Inside a dry, sealed camera barrel, a cradle turns the camera so that it looks out sideways through a clear ring, all the way round. Design that cradle.

Datum: the window's lower shoulder, upward positive, on the turning axis.

- Bearings: two 6901 (12 mm bore, 6 mm wide), at −14 to −8 and at 60 to 66 mm. Allow 0.2 mm of end play.
- Motor: a 4 mm shaft from below, ending at +5 mm, with a flat on its last 12 mm. Peak torque is 0.5 N m at 5 rpm.
- Slip ring: 15 mm bore, 3.7 mm thick, glued on just below the datum. Its fixed half needs the space down to −8 mm.
- Camera: a round body 18.9 mm across and 37 mm long with its lens, lying across the axis at +19 mm.
- The window's bore is 54 mm; wires also pass there.

We build 20 a year.

Two bearing seats, a motor socket and a slip-ring seat all lie on one axis. That makes this a turned piece, in 6061, with cross holes drilled afterwards.

The journals are 11.98 mm, so the bearings slide on. The upper shoulder is at 59.8 mm, which leaves the 0.2 mm of play. A neck 15 mm across carries the slip ring below the datum.

Between the necks the body is 30 mm across. A 19 mm hole through it takes the camera and leaves 5.5 mm of wall for an M3 grub screw, which holds the camera. At 30 mm the body also leaves 12 mm all round to the window, for the wires.

The motor's socket is a reamed 4 mm blind hole that ends short of the camera's hole. A second M3 grub screw at +3.5 mm bears on the shaft's flat and carries the torque.

CAD program (CadQuery, mm):

```python
"""Mast drum."""

import cadquery as cq

LEAD_IN = 0.5
PUSH = 0.02
END_PLAY = 0.2
BEARINGS = {"6901": (12, 24, 6, 15.8)}  # bore, outside, width, inner ring
CAM_SEAT = 20
MAST_WINDOW = 38
DRUM_D = 30
DRUM_NECK = 15
DRUM_BEARING_Z = -14
DRUM_GRUB_Z = 3.5
MODULE_D = 19
BULKHEAD_Z = -23
TILT_SHAFT = 4
TILT_SHAFT_L = 28

LID_FLOOR = CAM_SEAT + 2

length = MAST_WINDOW

d, width = BEARINGS["6901"][0] - PUSH, BEARINGS["6901"][2]
low, high = DRUM_BEARING_Z + width, length + LID_FLOOR - END_PLAY
top = high + width

# Turned body, half section in (radius, z)
part = (
    cq.Workplane("XZ")
    .polyline([
        (0, DRUM_BEARING_Z),
        (d / 2 - LEAD_IN, DRUM_BEARING_Z),
        (d / 2, DRUM_BEARING_Z + LEAD_IN),
        (d / 2, low),
        (DRUM_NECK / 2, low),
        (DRUM_NECK / 2, 0),
        (DRUM_D / 2 - LEAD_IN, 0),
        (DRUM_D / 2, LEAD_IN),
        (DRUM_D / 2, high - 6 - LEAD_IN),
        (DRUM_D / 2 - LEAD_IN, high - 6),
        (DRUM_NECK / 2, high - 6),
        (DRUM_NECK / 2, high),
        (d / 2, high),
        (d / 2, top - LEAD_IN),
        (d / 2 - LEAD_IN, top),
        (0, top),
    ])
    .close()
    .revolve(360, (0, 0), (0, 1))
)

# Reamed blind socket for the tilt shaft; the drill goes on beyond the reamed depth
socket_end = BULKHEAD_Z + TILT_SHAFT_L + 0.5
drill_d = TILT_SHAFT - 0.2
socket = (
    cq.Workplane("XZ")
    .polyline([
        (0, DRUM_BEARING_Z),
        (TILT_SHAFT / 2, DRUM_BEARING_Z),
        (TILT_SHAFT / 2, socket_end),
        (drill_d / 2, socket_end),
        (drill_d / 2, socket_end + 1),
        (0, socket_end + 1 + 0.3 * drill_d),
    ])
    .close()
    .revolve(360, (0, 0), (0, 1))
)

# Module bore across the drum, and the M3 holes that run from the bore and the socket to the outside
module_bore = cq.Workplane("YZ", origin=(0, 0, length / 2)).circle(MODULE_D / 2).extrude(DRUM_D, both=True)
module_screw = cq.Workplane("XZ", origin=(0, 0, length / 2)).circle(3 / 2).extrude(-DRUM_D)
shaft_grub = cq.Workplane("YZ", origin=(0, 0, DRUM_GRUB_Z)).circle(3 / 2).extrude(DRUM_D)

result = part.cut(socket).cut(module_bore).cut(module_screw).cut(shaft_grub)
```
